Guide rollers steer a rail robot along a tube. Two of them stand on swinging arms, and each needs a post to run on.

- Datum: the arm's flat top face. The arm is 12.7 mm thick aluminium and 22 mm wide there, with an M6 thread through it on the roller's axis.
- The roller is 26 mm high and 36 mm across. Its middle must run 25.8 mm above the datum.
- It holds two 6000 bearings (10 x 26 x 8 mm), flush with its ends. Their inner rings are 15 mm across.
- A spring presses the roller sideways against the tube with 40 N.
- The roller must turn freely and have no end play.
- Damp tunnel air, no repainting.
- Quantity: 120 a year.

A round post with one axis is a turned part, and 303 stainless needs no coating that would spoil the bearing fit.

The foot is 21 mm across, nearly the arm's width, so that it stands firmly. Above it a 13 mm step, 2 mm high, touches only the lower bearing's inner ring and keeps the roller off the foot. The step's top lies at 12.8 mm, which puts the roller's middle at 25.8.

The journal is 10.007 mm, a light press in both inner rings, so they can't creep. It ends 1 mm above the upper bearing. The washer and M6 screw therefore clamp the post and don't squeeze the balls.

The screw passes a 7 mm bore. That leaves a 1.5 mm wall, which bears the screw's clamp as well as the roller. Tightened to 5 N m, the screw presses with about 4.2 kN: 4200 N / 31 mm² = 135 MPa at the chamfered tip, and 303 yields at 190 MPa or more. The roller adds little: 40 N x 13 mm / 75 mm³ = 7 MPa at the journal's root. So the wall is enough, with the screw held to 5 N m.

The part in build123d (millimetres):

```python
"""Arm post."""

from build123d import *

BEARINGS = {6000: (10, 26, 8), 6003: (17, 35, 10), 6006: (30, 55, 13)}  # bore, outside, width
LEAD = 0.5  # lead-in chamfer
JOURNAL_PRESS = {6000: 0.007, 6003: 0.005, 6006: 0.012}  # k5; m5 for the 6006
SEAT_PRESS = 0.024
POD_D, POD_FLAT, POD_PLATE_T, HEAD_H = 55, 26, 4.76, 108
POD_Z = POD_D / 2
TILT_Z = POD_Z + POD_FLAT + POD_PLATE_T + HEAD_H / 2
BODY_Z = TILT_Z + 114
RAIL_Z = BODY_Z + 140
BODY_H = 100
BODY_TOP = BODY_Z + BODY_H
ROLLER_H = 26
POST_D, POST_STEP, POST_BORE, POST_TIP = 21, 13, 7, 1  # the bore clears an M6 screw
POST_H = RAIL_Z - ROLLER_H / 2 - BODY_TOP
SWING_T = 12.7
SWING_LIFT = 1.5
SWING_TOP = SWING_LIFT + SWING_T


def half_section(*corner_list):
    """Half the section of a round piece. Corners are (diameter, z) or (diameter, z, chamfer)."""
    spots, points = [Vector(c[0] / 2, c[1]) for c in corner_list], []
    for k, (corner, p) in enumerate(zip(corner_list, spots)):
        neighbours = (spots[k - 1], spots[(k + 1) % len(spots)])
        points += [p + (q - p).normalized() * corner[2] for q in neighbours] if len(corner) > 2 else [p]
    with BuildSketch(Plane.XZ) as section:
        Polygon(*points, align=None)
    return section.sketch


def fits(number, press=SEAT_PRESS):
    """The journal, the seat and the width for a bearing."""
    bore, outside, width = BEARINGS[number]
    return bore + JOURNAL_PRESS[number], outside - press, width


high = POST_H - SWING_TOP

journal, top = fits(6000)[0], high + ROLLER_H + POST_TIP
with BuildPart() as post:
    revolve(half_section((POST_BORE, 0), (POST_D, 0, LEAD), (POST_D, high - 2, LEAD), (POST_STEP, high - 2), (POST_STEP, high), (journal, high),
                         (journal, top, 0.3), (POST_BORE, top)), Axis.Z)

result = post.part
```
